Three 12 mm tubes meet at the foot of a drone's landing leg, and this fitting joins them. With the datum on the floor under the leg, the skid runs fore and aft with its axis at 10 mm, held by M3 bolts running across, 18 mm before and behind; the upright leg starts at 18 mm, with a fore-and-aft bolt at 38 mm; and a brace leaves the leg's axis at 23 mm, leaning inboard 40 degrees from upright, with a fore-and-aft bolt 35 mm along it. A landing can put 85 N on one end of the skid, 160 mm from the leg, and the skid should not be bent down by more than 3 mm on stone. Six a year.

Three bores in two planes, wanted six times a year, call for printing: PA12 powder, laid so that leg and brace lie in the plane of the layers.

The bores are 12.3 mm, which leaves play for epoxy, with walls of a little over 2 mm. Cross bolts through 8 mm bosses hold the tubes while it cures. The brace's bore starts 18 mm along its line, so that the tube's end stays clear of the leg; at its near edge only 0.7 mm of nylon parts the two bores.

A load on one end of the skid tries to lever its sleeve off the leg's. I make that sleeve 56 mm long and set a 9 mm thick triangular web before and behind the leg, which runs into the leg's sleeve about 30 mm above the floor.

The underside is cut flat 2.6 mm above the floor. The skid can spring by that much; then the fitting grounds, and a harder landing goes straight up the leg. The cut leaves only 1.25 mm under the skid's bore, so wear there needs watching.

The model, in build123d:

```python
"""Leg tee."""

from build123d import *

M3_CLEAR = 3.4
PRINT_PLAY = 0.3
TUBE_D = 12
SLEEVE_D, BOLT_BOSS, BOLT_GRIP = 17, 8, 18  # epoxy fills the play between tubes and sockets; the cross bolts set them while it cures, and back it up
CAP_D = 20
SKID_Z = CAP_D / 2
TEE_LENGTH = 56
SKID_BOLT_Y = 18
LEG_FOOT = 18
TEE_TOP = 46
TEE_BOLT = 38
TEE_BELLY = 2.6  # the skid's stroke: the tee meets the floor at about 4 g, with the skid at half of its yield
TEE_WEB = 9  # a web before and behind the leg bears a landing on one end of the skid
BRACE_ANGLE, BRACE_Z = 40, 23  # from upright; where its line meets the leg's
BRACE_START, BRACE_SLEEVE, BRACE_BOLT = 18, 42, 35  # along the brace's line, from where it meets the leg's
MIN = (Align.CENTER, Align.CENTER, Align.MIN)
MAX = (Align.CENTER, Align.CENTER, Align.MAX)
RIGHT = (1, 0, 0)
FORE = (0, -1, 0)
SIDES = (1, -1)
SOCKET_R = (TUBE_D + PRINT_PLAY) / 2
BRACE_LINE = Pos(0, 0, BRACE_Z) * Rot(0, -BRACE_ANGLE, 0)
TEE_BOLTS = [Plane((0, 0, TEE_BOLT), z_dir=FORE).location, BRACE_LINE * Plane((0, 0, BRACE_BOLT), z_dir=FORE).location,
             *[Plane((0, side * SKID_BOLT_Y, SKID_Z), z_dir=RIGHT).location for side in SIDES]]

with BuildPart() as tee:
    with Locations(Pos(0, 0, SKID_Z) * Rot(90, 0, 0)):
        Cylinder(SLEEVE_D / 2 - 0.2, TEE_LENGTH)
    with Locations((0, 0, SKID_Z)):
        Cylinder(SLEEVE_D / 2, TEE_TOP - SKID_Z, align=MIN)
    with Locations(BRACE_LINE * Pos(0, 0, 2)):
        Cylinder(SLEEVE_D / 2 - 0.2, BRACE_SLEEVE - 2, align=MIN)
    with BuildSketch(Plane.YZ):  # webs between the skid's sleeve and the leg's
        Polygon((-TEE_LENGTH / 2, SKID_Z), (TEE_LENGTH / 2, SKID_Z), (0, TEE_BOLT), align=None)
    extrude(amount=TEE_WEB / 2, both=True)
    with Locations(*TEE_BOLTS):
        Cylinder(BOLT_BOSS / 2, BOLT_GRIP)
        Cylinder(M3_CLEAR / 2, BOLT_GRIP, mode=Mode.SUBTRACT)
    with Locations(Pos(0, 0, SKID_Z) * Rot(90, 0, 0)):
        Cylinder(SOCKET_R, TEE_LENGTH, mode=Mode.SUBTRACT)
    with Locations(Pos(0, 0, TEE_TOP)):
        CounterSinkHole(SOCKET_R, SOCKET_R + 0.5, TEE_TOP - LEG_FOOT, 90)
    with Locations(BRACE_LINE * Pos(0, 0, BRACE_START)):
        Cylinder(SOCKET_R, BRACE_SLEEVE, align=MIN, mode=Mode.SUBTRACT)
    with Locations(BRACE_LINE * Pos(0, 0, BRACE_SLEEVE)):
        Cone(SOCKET_R - 0.5, SOCKET_R + 0.5, 1, align=MAX, mode=Mode.SUBTRACT)
    split(bisect_by=Plane.XY.offset(TEE_BELLY))

result = tee.part
```
